Both ends of a servo motor's stator stack need a part that keeps the coils off the iron and holds their end turns in place, 3,000 a year. The stack has a bore of 92 and twelve teeth 13.5 wide, slots with mouths 3.5 wide that widen 49.5 from the axis and whose floors lie square to the teeth, 65 from the axis, and two holes of 3 at radius 68.5 behind opposite teeth. Liners 0.5 thick insulate the slots and stand 3 out of each stack face. A rotor 90 across turns in the bore, the housing is 146 across inside, and 16 mm are free beyond each stack face. At one end a wiring guard stands on this part: its tube, 93 across, enters 4 deep, its rim covers radius 65.1 to 66.9, and a key 9.35 wide drops between two teeth's supports. The winding runs warm on 230 V and is varnished.

Winding tension, heat and 230 V call for a stiff flame-retardant insulator, and the shape repeats twelve times, so I mould it in PBT-GF30 V0.

A ring 2.4 thick and 141 across covers the stack's face and follows the slots. On each tooth a saddle 5 high carries the end turns, with its edges rounded by 1.5 so the wire is not bent over a corner. Two pockets core the saddle to three rails of 2.4, matching the ring's thickness and avoiding a thick lump that would sink.

Cheeks 1.8 thick and 14 high stop the turns from slipping inward or outward, and their ends carry the guard. The inner cheeks stand 46.6 from the axis, behind the stack's bore, so the rotor passes. Two tapered pegs, 2.6 at the root, sit in the 3 mm holes with 0.4 of play for shrinkage scatter. They only locate; coils and varnish hold the ring.

The part in CadQuery (millimetres):

```python
"""End insulator."""

from math import cos, radians, sin, tan
import cadquery as cq

DRAFT = 1
CORE_DRAFT = 3
STATOR_BORE = 92
TEETH, TOOTH_W, SLOT_TOP, SLOT_FLOOR, SLOT_MOUTH, SLOT_R = 12, 13.5, 49.5, 65, 3.5, 1
HALF_SLOT = 180 / TEETH
PEG_R = 68.5
PEG_HOLE = 3
PEG_L = 2.5
PEG_D = PEG_HOLE - 0.4  # the play takes up the scatter of the moulding's shrinkage between its two pegs
INSULATOR_T, INSULATOR_D, SADDLE_H, CHEEK_H, CHEEK_T, INNER_CHEEK = 2.4, 141, 5, 14, 1.8, 46.6


def polar(radius, angle):
    return radius * cos(radians(angle)), radius * sin(radians(angle))


def spun(point, angle):
    """A corner (x, y) turned about the origin."""
    c, s = polar(1, angle)
    return point[0] * c - point[1] * s, point[0] * s + point[1] * c


def ring_of(radius, count, start):
    return [polar(radius, start + k * 360 / count) for k in range(count)]


PEGS = ring_of(PEG_R, 2, 0)


def slot_wall(mouth):
    """One side of a slot that lies along X: from its mouth, under the tooth's tip and down the flank, to the middle of the floor."""
    flank = TOOTH_W / 2
    return [
        (SLOT_TOP, mouth / 2),
        slot_side(SLOT_TOP, flank),
        spun((SLOT_FLOOR, -flank), HALF_SLOT),
        (SLOT_FLOOR / cos(radians(HALF_SLOT)), 0),
    ]


def both_sides(half):
    """A half outline that ends on the X axis, and its mirror image."""
    return half + [(x, -y) for x, y in half[-2::-1]]


def slot_side(x, flank):
    """The point at x on the line that runs at flank from the middle of the next tooth."""
    return x, x * tan(radians(HALF_SLOT)) - flank / cos(radians(HALF_SLOT))


SLOT = both_sides([(STATOR_BORE / 2 - 2, SLOT_MOUTH / 2), *slot_wall(SLOT_MOUTH)])
OUTER_CHEEK, OUTER_CHEEK_W = SLOT_FLOOR + 0.1, 2 * TOOTH_W - 2


def make_tooth():
    """A saddle and two cheeks, on the tooth that lies along X."""
    middle = (INNER_CHEEK + SLOT_FLOOR + CHEEK_T) / 2
    saddle = (
        cq.Workplane("XY", origin=(middle, 0, INSULATOR_T))
        .box(SLOT_FLOOR - INNER_CHEEK, TOOTH_W, SADDLE_H - INSULATOR_T, centered=(True, True, False))
        .edges("|X and >Z")
        .fillet(1.5)
    )
    # the saddle is cored out to three rails
    core = (
        cq.Sketch()
        .rect(SLOT_FLOOR - INNER_CHEEK - CHEEK_T - 1, (TOOTH_W - 3 * INSULATOR_T) / 2)
        .vertices()
        .fillet(1)
    )
    pocket = (
        cq.Workplane("XY", origin=(middle, (TOOTH_W - INSULATOR_T) / 4, SADDLE_H))
        .placeSketch(core)
        .extrude(INSULATOR_T - SADDLE_H, taper=DRAFT)
    )
    cheeks = (
        cq.Workplane("XY", origin=(0, 0, INSULATOR_T))
        .moveTo(INNER_CHEEK + CHEEK_T / 2, 0)
        .rect(CHEEK_T, TOOTH_W + 5)
        .moveTo(OUTER_CHEEK + CHEEK_T / 2, 0)
        .rect(CHEEK_T, OUTER_CHEEK_W)
        .extrude(CHEEK_H - INSULATOR_T, taper=DRAFT)
    )
    return saddle.cut(pocket).cut(pocket.mirror("XZ", (0, 0, 0))).union(cheeks)


def make_end_insulator():
    """Covers one end of the stack: a saddle and two cheeks on each tooth, and two pegs."""
    insulator = (
        cq.Workplane("XY")
        .circle(INSULATOR_D / 2)
        .polyline(ring_of(INNER_CHEEK / cos(radians(HALF_SLOT)), TEETH, HALF_SLOT))
        .close()
        .extrude(INSULATOR_T)
    )
    # all the slot's corners are rounded but those of its mouth
    slot = (
        cq.Workplane("XY")
        .polyline(SLOT)
        .close()
        .extrude(INSULATOR_T)
        .edges("|Z")
        .filter(lambda e: e.Center().x > SLOT_TOP + 1 or abs(e.Center().y) > SLOT_MOUTH)
        .fillet(SLOT_R)
    )
    tooth = make_tooth()
    for k in range(TEETH):
        insulator = insulator.cut(slot.rotate((0, 0, 0), (0, 0, 1), (2 * k + 1) * HALF_SLOT))
    for k in range(TEETH):
        insulator = insulator.union(tooth.rotate((0, 0, 0), (0, 0, 1), 2 * k * HALF_SLOT))
    pegs = cq.Workplane("XY").pushPoints(PEGS).circle(PEG_D / 2).extrude(-PEG_L, taper=CORE_DRAFT)
    return insulator.union(pegs)


result = make_end_insulator()
```
